- Carries four power units, 4.9 kg in all, between the frame rails behind a vehicle's rear axle.
- Datum: midway between the rails and midway between their fixing nuts; x along the vehicle, y across.
- Rails: inner faces 360 mm apart, each with two M6 rivet nuts at x ±75, whose heads stand 1.5 mm proud.
- The units stand 167 mm below the nuts' centres and take M5 screws from above, at: x ±112, y ±60; x ±107, y -159 and -89; x -127 and -33, y 125; x 13 and 107, y 125.
- The units' feet reach from x -134 to 119 and from y -169 to 155.
- Wheels on both sides throw water and grit at the units.
- 200 a year.

Spray comes from the sides, so the piece is a U whose sides are closed walls as well as hangers. They rise 182 mm from the floor, 15 mm above the nut line.

One blank of 3 mm S235 is laser-cut and folded twice, with 3 mm inside radii. Outside it measures 357 mm, which just fills the 360 mm between the rails less two nut heads, so the screws pull it up without bending it. The length of 280 mm, centred on the nuts, covers the feet with 6 mm over at the end where they reach farthest.

Nobody can hold a nut under the floor once the tray is up. The twelve M5 positions therefore get 6.4 mm holes for self-clinching nuts, pressed in from below. Four 6.6 mm holes take the M6 screws.

It is zinc plated, which also protects the cut edges.

CAD program (CadQuery, mm):

```python
"""Rear tray. The brief's datum, midway between the nuts, is at x = 990, y = 0, z = 167 here; z = 0 is the floor's upper face."""

import cadquery as cq

DECK_Z = 570
TUBE = 40
RAIL_H = 60
RAIL_U = 200
RIVET_HEAD = 1.5
CLINCH = {5: (6.4, 8.7, 2)}  # self-clinching nuts: hole, body, height
BRACKET_T = 3
TRAY_Z = 333
REAR_TRAY_X = (850, 1130)
TRAY_SCREW_IN = 65
RAIL_TOP = DECK_Z - TUBE
RAIL_Z = RAIL_TOP - RAIL_H / 2
RAIL_IN = RAIL_U - TUBE / 2
UNITS = {
    "Traction controller": ((990, 0), (210, 140, 56)),
    "Converter": ((990, -124), (200, 90, 60)),
    "Main fuse": ((910, 125), (80, 40, 56)),
    "Contactor": ((1050, 125), (80, 60, 56)),
}


def grid(xs, ys):
    return [(x, y) for x in xs for y in ys]


def pair(size, about=0):
    return about - size, about + size


def tray_screws(span):
    return span[0] + TRAY_SCREW_IN, span[1] - TRAY_SCREW_IN


def unit_feet(name):
    length, width, _ = UNITS[name][1]
    return grid(pair(length / 2 + 7), pair(width / 2 - 10) if width > 50 and length > 100 else [0])


def tray_holes():
    return [(a + x, b + y) for name, ((a, b), _) in UNITS.items() for x, y in unit_feet(name)]


span = REAR_TRAY_X
length = span[1] - span[0]

u, top = RAIL_IN - RIVET_HEAD, RAIL_Z + 15 - TRAY_Z

inside = (
    cq.Workplane("XY", origin=(span[0], 0, 0))
    .box(length, 2 * (u - BRACKET_T), top, centered=(False, True, False))
    .edges("|X and <Z")
    .fillet(BRACKET_T)
)

tray = (
    cq.Workplane("XY", origin=(span[0], 0, -BRACKET_T))
    .box(length, 2 * u, top + BRACKET_T, centered=(False, True, False))
    .edges("|X and <Z")
    .fillet(2 * BRACKET_T)
    .cut(inside)
)

result = (
    tray.copyWorkplane(cq.Workplane("XZ", origin=(0, -u, 0)))
    .pushPoints(grid(tray_screws(span), [RAIL_Z - TRAY_Z]))
    .hole(6.6)
    .copyWorkplane(cq.Workplane("XY"))
    .pushPoints(tray_holes())
    .hole(CLINCH[5][0])
)
```
